The carrier of our vibratory feeder has two upright aluminium webs, each 3 mm thick, with 44 mm between them. I'm asking you for the post that ties them together beside each spring pack. Other pieces between the webs are also 44 mm long, so the post must match them.

Each web has a 5.5 mm hole on the post's axis for an M5 x 12 screw with a 1 mm washer. Stay within 10 mm of that axis: the magnet's core comes to 11 mm from it and the ends of the spring bolts to 13 mm. At one of the two places an earth lead, 2.6 mm thick, is tied to the post.

Spring and track forces reach the webs through other pieces. The post only follows the carrier, 0.2 mm each way 100 times a second, which is 0.0002 x 628² = 79 m/s². The hall is dry. Make it for 800 a year.

A plain round post does this job: two square end faces set the 44 mm, and a thread in each end takes the web's screw. It is turned from 6061-T6 bar, which cuts quickly and needs no coating in a dry hall. At 17 g and 79 m/s² its own inertia is only 1.3 N.

The 14 mm diameter leaves 4.5 mm of wall round an M5 thread and a broad ring for the web to seat on. It also stays 4 mm clear of the magnet. Being round, it has no corner to chafe the earth lead tied to it.

A screw passes the washer and the web and enters 12 - 1 - 3 = 8 mm, or 1.6 diameters, which suits a thread in aluminium. The threads are 11 mm deep, so the screw cannot bottom before it clamps. The holes are drilled 12.6 mm deep for tap run-out, and nearly 19 mm stays solid between them.

The part in CadQuery (millimetres):

```python
"""Carrier post."""

import cadquery as cq

PITCH = {4: 0.7, 5: 0.8, 6: 1}
TAP_DRILL = {4: 3.3, 5: 4.2, 6: 5}
THREAD_DEPTH = 11  # blind M5 threads
POST_D = 14
WEB_SPAN = 44


def drill_depth(d, depth):
    return depth + 2 * PITCH[d]


def tapped_hole(wp, d, depth):
    return wp.cboreHole(TAP_DRILL[d], d, depth, drill_depth(d, depth))


span = WEB_SPAN

rod = cq.Workplane("XY").circle(POST_D / 2).extrude(span / 2, both=True)
for end in (">Z", "<Z"):
    rod = tapped_hole(rod.faces(end).workplane(), 5, THREAD_DEPTH)

result = rod
```
